The base carries a table-mounted robot arm and lets its supply cable in. Heights are from the table; angles are about the vertical axis, from X.

- Table: four M8 screws at 45° to X and two 8 mm dowels on X, all on a 132 mm circle.
- First joint: a notched collar, 84.8 mm bore and 96.8 mm crest, with 20 tooth pitches and none on X. Tooth flanks slope 30°. The coupling's middle is at 93.1 mm. A V-clamp with 15° flanks, 2.6 mm from the middle at the crest, draws both flanges together under a 12 mm band.
- Cable socket: M20 × 1.5, axis along Y at 45 mm; its 24 mm box spanner needs a 36 mm face.
- Underneath: a 120 × 2 mm cover, four M3 screws on a 110 mm circle, and a 100 × 2 mm O-ring.
- Overturning moment up to 305 Nm when a brake slips.
- Indoors, dust and splashes.
- 4,000 a year.

The 305 Nm must pass from a narrow coupling to a wider bolt circle, so the body is a cone, from 149 mm at the foot to 114 mm under the band. It is forged in 6061-T6, turned from both ends and milled. Forging hollow saves cutting out the 100 mm bore.

A scallop 16.5 mm wide clears each M8 head and its driver. The head sits on 20 mm of metal, and 7.75 mm of wall remains behind it. Across one diagonal, a bolt takes 305/0.132 = 2.3 kN, which is little for M8.

At the top the bore narrows to 84.8 mm to back the clamp flange. Nineteen teeth are cut in its face; the one on X is left out, so the joint fits one way only. The socket gets a flat 63 mm from the axis, which leaves 13 mm for its thread. The cover lies in a recess 2.5 mm deep, 0.5 mm clear of the table.

CAD program (build123d, mm):

```python
"""Base."""

from dataclasses import dataclass
from math import acos, cos, radians, sin, tan
from build123d import *

SHOULDER_HEIGHT = 162.5
EDGE = 0.3  # edge break
LEAD = 0.5  # lead-in chamfer
PITCH = {2: 0.4, 2.5: 0.45, 3: 0.5, 4: 0.7, 5: 0.8, 6: 1}
VEE = tan(radians(15))  # each flank of a clamp's 30 degree groove
TOOTH_FLANK = 30  # from the flange's face
TOOTH_PLAY = 0.2  # over the teeth's tips and between the faces, so that the flanks alone bear
CIRCLIP = {16: (15.2, 1, 2.2, 3.7), 22: (21, 1.2, 2.8, 4.2), 24: (22.9, 1.2, 3, 4.4), 30: (28.6, 1.5, 3.5, 5)}  # DIN 471, by shaft: groove, thick, back, lugs
GROOVE_PLAY = 0.1


@dataclass(frozen=True)
class Coupling:
    """A toothed rim below and a notched collar above, drawn together by a two-piece V-clamp under a rubber band. Radii; the band lies from z = 0 down."""
    neck: float
    outside: float  # over the band
    band: float  # width
    seat: float  # over the clamp
    bolt: float  # to the axes of the clamp's two screws
    crest: float  # of both flanges
    root: float
    bore: float
    flange: float  # from the band's middle to a flank, at the crest
    teeth: tuple  # count, height
    thread: int
    length: int
    ear: float  # from the clamp's split to a screw's head

    middle = property(lambda c: -c.band / 2)
    tips = property(lambda c: c.middle + c.teeth[1])
    face = property(lambda c: c.middle + TOOTH_PLAY)
    tooth_foot = property(lambda c: (c.teeth[1] + TOOTH_PLAY) / tan(radians(TOOTH_FLANK)))

    def flank(self, radius):
        return self.flange + VEE * (self.crest - radius)


WIDE = Coupling(neck=57, outside=57.5, band=12, seat=56.3, bolt=52, crest=48.4, root=45.4, bore=42.4, flange=2.6, teeth=(20, 1.2), thread=4, length=14, ear=6)
SLIDE_RING = 1.5
COLLAR = 2.5  # shoulder of the output flange
LIP = 1.5  # behind the rear motor bearing
RIM_WEB = (4, 8)  # behind a cast or forged rim: thick at the bore and at the wall
SEAL_STOP = 1  # shoulder behind each lip seal
PLATE = 4
POST = 8  # bearing plate to board
TIE_POST = (1.8, 7)  # radius, height
BOARD = 1.6
STANDOFF = (15, 10)  # under and over the rear plate
REAR_PLATE = 1.5
STAR = (1.5, 4, 5)  # thick, teeth, tooth width
HUB_FLANGE = (0.3, 1.2)  # of the brake hub: above the plate, thick
LINING = 0.8  # friction ring
BRAKE_SEAT = 1.8  # boss under the pin's collar
DISC = (0.6, 5.2)  # thick, above the board
RING = (4.6, 3)  # output encoder ring: wide, high
RING_GAP = 0.5
SENSOR = (10, 13, 3.2, 4)  # each of the output encoder's two heads: deep, wide, high, its screw to one side


@dataclass(frozen=True)
class Size:
    """One of the two joint sizes. Radii and heights in the module."""
    name: str
    coupling: Coupling
    barrel: float
    output: float  # the output flange's shoulder, below the port's axis
    port: float  # the port's face
    rim: float  # where the cap's sloping rim crosses the axis
    cap: tuple  # height, radius there, edge radius
    gear: tuple  # radius, rigid ring's radius, teeth's radius
    gear_z: tuple  # rigid ring's face, bearing's face, brim's back
    gear_screws: tuple  # into the housing: count, radius
    ring_screws: tuple  # into the rigid ring: count, radius
    gear_screw_lengths: tuple
    seal: tuple  # journal radius, width
    input_seal: tuple  # outside diameter, width
    v_ring: tuple  # wall, fitted height
    flange_plate: float
    floor: float
    stator: tuple  # radius, bore radius, end turns
    stack: tuple  # from, to
    top: float  # of the motor barrel
    bosses: tuple  # radius, angle
    bearing: tuple  # bore, outside, width, inner ring: diameters
    shaft: tuple  # radii: bore, end seats, rotor seat
    axle: tuple  # radii: bore, outside, interference in the flange
    board: tuple  # radius, flat on the port's side
    posts: float
    brake: float
    clutch: float  # radius of the friction rings
    disc_spring: tuple  # thick, fitted height, free height
    disc: float
    bundle: float  # radius of the room for the wires beside the board
    grip: tuple  # the grommet on the wires through the axle: radius of its bore, height of its stem
    wire_hole: float  # in the rear plate; the plugs pass it

    end = property(lambda s: SLIDE_RING - s.output)
    floor_top = property(lambda s: s.gear_z[2] + s.floor)
    front_bearing = property(lambda s: s.gear_z[2] + s.input_seal[1] + SEAL_STOP + 0.3)
    input_seat = property(lambda s: s.input_seal[0] / 2)
    datum = property(lambda s: s.input_seat - SEAL_STOP)
    output_seat = property(lambda s: s.gear[0] + SEAL_STOP)
    wave_z = property(lambda s: s.gear_z[0] + s.v_ring[1] + GROOVE_PLAY + CIRCLIP[2 * s.shaft[1]][1])
    yoke = property(lambda s: 0.88 * s.stator[0])
    tooth = property(lambda s: 0.18 * s.stator[1])
    plate_top = property(lambda s: s.top + PLATE)
    spring_z = property(lambda s: s.plate_top - LIP - 1)
    rear_bearing = property(lambda s: s.spring_z - s.bearing[2])
    star_z = property(lambda s: s.plate_top + sum(HUB_FLANGE) + LINING)
    clutch_top = property(lambda s: s.star_z + STAR[0] + LINING)
    clip_z = property(lambda s: s.clutch_top + s.disc_spring[1])
    pin_z = property(lambda s: s.plate_top + BRAKE_SEAT)
    axle_seat = property(lambda s: s.axle[1] - 0.3)
    board_z = property(lambda s: s.plate_top + POST)
    board_top = property(lambda s: s.board_z + BOARD)
    disc_z = property(lambda s: s.board_top + DISC[1])
    rear_z = property(lambda s: s.board_top + STANDOFF[0])
    ring_z = property(lambda s: s.rear_z - SENSOR[2] - RING[1] - RING_GAP)
    cap_seat = property(lambda s: s.rear_z + REAR_PLATE + STANDOFF[1])
    seal_z = property(lambda s: COLLAR + 0.5 - s.output)
    seal_top = property(lambda s: s.seal_z + s.seal[1])
    flange_z = property(lambda s: s.gear_z[0] - s.flange_plate)
    grease_z = property(lambda s: s.gear_z[1] - 3)
    sleeve = property(lambda s: s.shaft[1] + 3)
    disc_seat = property(lambda s: s.shaft[1] + 1)
    head_nose = property(lambda s: s.disc - 4)
    sensor_x = property(lambda s: -s.axle[1] - 1 - SENSOR[0] / 2)
    cooler_r = property(lambda s: s.posts - 2)
    tie_x = property(lambda s: s.board[1] - TIE_POST[0] - 0.3)


LARGE = Size("Large", WIDE, barrel=58, output=63.4, port=74.4, rim=41.5, cap=(66.5, 55, 5),
             gear=(55, 42.5, 32), gear_z=(-59, -49, -25), gear_screws=(12, 51), ring_screws=(16, 38.5), gear_screw_lengths=(30, 14), seal=(51, 4), input_seal=(32, 4), v_ring=(4, 6), flange_plate=6,
             floor=6.5, stator=(42.5, 26.5, 5), stack=(-10.5, 9.5), top=16, bosses=(46.5, 30), bearing=(25, 37, 7, 28.8),
             shaft=(10, 12, 15), axle=(8, 9.5, 0.03), board=(51, 46), posts=46, brake=33, clutch=21, disc_spring=(0.6, 1.1, 1.6), disc=25, bundle=2.7, grip=(1.8, 11), wire_hole=6.5)
BASE = (74.5, 16, 50)  # radius, height of the foot, bore radius
BASE_HEIGHT = SHOULDER_HEIGHT - LARGE.output
BASE_BOLTS = (66, 8.5, 20, 16.5)  # radius, hole, seat height, scallop
BASE_DOWELS = (8, 10)
COVER = (60, 2, 55)  # radius, thick, screw radius
COVER_SEAL = (2, 1.5)  # O-ring: cord, depth of its rebate
SOCKET = (20, 1.5, 45, 63, 36)  # arm socket: thread, pitch, height, seat, spot face for a 24 mm box spanner


def polar(radius, angle, *z):
    return (radius * cos(radians(angle)), radius * sin(radians(angle)), *z)


def corners(points):
    """A closed outline as (start, end, centre or None). A third number on a point rounds that corner, or chamfers it if negative."""
    nodes = []
    for before, point, after in zip(points[-1:] + points[:-1], points, points[1:] + points[:1]):
        here = Vector(*point[:2])
        if len(point) == 2:
            nodes.append((here, None))
            continue
        back, on = (Vector(*before[:2]) - here).normalized(), (Vector(*after[:2]) - here).normalized()
        half = acos(back.dot(on)) / 2
        reach = point[2] / tan(half) if point[2] > 0 else -point[2]
        centre = here + (back + on).normalized() * (point[2] / sin(half)) if point[2] > 0 else None
        nodes += [(here + back * reach, centre), (here + on * reach, None)]
    return [(a, b, centre) for (a, centre), (b, _) in zip(nodes, nodes[1:] + nodes[:1]) if (b - a).length > 1e-6]


def outline(points, plane=Plane.XY):
    with BuildSketch(plane) as sketch:
        with BuildLine():
            for a, b, centre in corners(points):
                if centre is None:
                    Line(a, b)
                else:
                    ThreePointArc(a, centre + ((a + b) / 2 - centre).normalized() * (a - centre).length, b)
        make_face()
    return sketch.sketch


def turned(points, mode=Mode.ADD, at=Location()):
    """Revolves a half section of (radius, height) about the Z of a place."""
    add(at * revolve(outline(points, Plane.XZ), Axis.Z, mode=Mode.PRIVATE), mode=mode)


def ring(inside, outside, low, high):
    return [(inside, low), (outside, low), (outside, high), (inside, high)]


def place(origin, z_dir, x_dir=None):
    return Location(Plane(origin=origin, x_dir=x_dir, z_dir=z_dir))


def facing(points, z, way=1):
    """Places on a face square to Z; their Z points out of the face."""
    return [place((x, y, z), (0, 0, way), (1, 0, 0)) for x, y in points]


def circle_of(count, radius, start=0.5):
    return [polar(radius, (k + start) * 360 / count) for k in range(count)]


def holes(places, steps):
    """Holes against the Z of each place; steps are (diameter, depth) from the mouth inward."""
    section = [(0, -steps[0][1]), *((d / 2, -depth) for d, depth in steps)]
    cutter = revolve(outline(section + [(0, section[-1][1])] * (steps[-1][0] > 0), Plane.XZ), Axis.Z, mode=Mode.PRIVATE)
    add([at * cutter for at in places], mode=Mode.SUBTRACT)


def plain(d, depth, above=0.5):
    return [(d, -above), (d, depth)]


def drilled(d, depth):
    return [(d, -0.5), (d, depth), (0, depth + 0.18 * d)]


def tapped(d, depth):
    """A blind thread, drilled three pitches deeper."""
    return [*plain(d, depth), (d - PITCH[d], depth), *drilled(d - PITCH[d], depth + 3 * PITCH[d])[1:]]


def reamed(d, depth):
    """Blind, and drilled a little deeper."""
    return [*plain(d, depth), (d - 0.2, depth), *drilled(d - 0.2, depth + 1)[1:]]


def tooth_angles(c):
    """The tooth on X and its notch are left out, so that a coupling shuts in one position only."""
    return [k * 360 / c.teeth[0] for k in range(1, c.teeth[0])]


def teeth(c):
    """Pointed ridges along the radius: they centre the coupling and carry its torque."""
    wide = c.tooth_foot + 1 / tan(radians(TOOTH_FLANK))
    ridge = extrude(outline([(-wide, c.middle - 1), (wide, c.middle - 1), (0, c.tips + TOOTH_PLAY)], Plane.YZ.offset(c.bore - 2)), c.crest - c.bore + 4, dir=(1, 0, 0), mode=Mode.PRIVATE)
    return [Rot(Z=angle) * ridge for angle in tooth_angles(c)]


def rim_section(c, z, up=1):
    """A rim's part of a half section, from its shoulder round to its bore, before groove and teeth are cut."""
    return [(c.crest, z - up * c.band), (c.crest, z + up * c.tips), (c.bore, z + up * c.tips)]


def clamp_groove(c, side):
    """Behind the flange of a collar (side 1) or a rim (-1)."""
    far, shoulder = c.crest + 1, c.middle + side * c.band / 2
    return [(c.root, shoulder), (c.root, c.middle + side * c.flank(c.root)), (far, c.middle + side * c.flank(far)), (far, shoulder)]


def cut_rim(c, at):
    turned(clamp_groove(c, -1), Mode.SUBTRACT, at)
    gaps = revolve(outline(ring(c.bore - 1, c.crest + 1, c.middle, c.tips + 1), Plane.XZ), Axis.Z, mode=Mode.PRIVATE).cut(*teeth(c))
    add(at * gaps, mode=Mode.SUBTRACT)


def base_section():
    radius, foot, bore = BASE
    c, top = WIDE, BASE_HEIGHT
    return [(COVER[0] + 0.3, 0), (radius, 0, -LEAD), (radius, foot, 40), (c.neck, top - c.band), *rim_section(c, top),
            (c.bore, top - c.band - RIM_WEB[0]), (bore, top - c.band - RIM_WEB[1]), (bore, COVER[1] + 0.5 + COVER_SEAL[1]),
            (bore + COVER_SEAL[0], COVER[1] + 0.5 + COVER_SEAL[1]), (bore + COVER_SEAL[0], COVER[1] + 0.5, -EDGE), (COVER[0] + 0.3, COVER[1] + 0.5)]


def socket_place():
    return place((0, SOCKET[3], SOCKET[2]), (0, 1, 0), (1, 0, 0))


def cover_points():
    return circle_of(4, COVER[2], 0.25)


radius, hole, seat, scallop = BASE_BOLTS
with BuildPart() as base:
    turned(base_section())
    with BuildSketch(Plane.XY.offset(seat)):
        with PolarLocations(radius + 10, 4, 45):
            SlotCenterToCenter(20, scallop)
    extrude(amount=BASE_HEIGHT, mode=Mode.SUBTRACT)
    holes(facing(circle_of(4, radius), seat), plain(hole, seat))
    holes(facing(circle_of(2, radius, 0), 0, -1), reamed(*BASE_DOWELS))
    holes(facing(cover_points(), COVER[1] + 0.5, -1), tapped(3, 8))
    holes([socket_place()], [(SOCKET[4], -12), (SOCKET[4], 0), (SOCKET[0], 0), (SOCKET[0], 16)])
    cut_rim(WIDE, Pos(Z=BASE_HEIGHT))

result = base.part
```
